A servo rotor of about 0.27 kg turns at up to 4500 rpm and has to be balanced in two planes, without touching its magnet. Design the piece that gives the balancer something to cut; one goes at each end of the magnet, so 60,000 a year.

The magnet is a ring of 24.5 outside, 19.5 bore and 27.5 long, bonded on a steel drum of 19.4 diameter. Measured from the magnet's end faces, there are up to 4 mm of drum for your piece at each end; the shaft's shoulder will be put where the front one ends. Around it, the winding's insulators leave a bore of 25.8. The poles' flux must not be bridged at the magnet's ends. The rotor gets warm, and the piece must stay put for the motor's life.

Steel beside the magnet would lead flux from pole to pole, so the ring is aluminium, 6061-T6, which also cuts cleanly. It is turned from tube, parted off and faced.

The 19.5 mm bore leaves 0.05 mm a side on the drum for the same adhesive as the magnet. The outside matches the magnet at 24.5 mm, which leaves 0.65 mm a side to the insulators.

The length is 3 mm. A 2 mm drill whose tip goes 2 mm in from the outside removes 14 mg at a radius of about 11 mm, or 0.15 g mm. For grade G2.5 at 4500 rpm the rotor may keep about 0.7 g mm an end, so a few such holes make a useful correction, and the 2.5 mm wall keeps the drill off the drum. Both faces are alike and every edge has a 0.3 mm chamfer, so the ring fits either way round and starts easily on the drum.

CAD program (CadQuery, mm):

```python
"""Balance ring."""

import cadquery as cq

MAGNET_BORE = 19.5
MAGNET_T = 2.5
ROTOR_D = MAGNET_BORE + 2 * MAGNET_T
RING_BORE, RING_L, RING_EDGE = MAGNET_BORE, 3, 0.3  # balance rings, bonded with the magnet


ring = (
    cq.Workplane("XY")
    .circle(ROTOR_D / 2)
    .circle(RING_BORE / 2)
    .extrude(RING_L)
    .faces("<Z or >Z")
    .edges()
    .chamfer(RING_EDGE)
)

result = ring
```
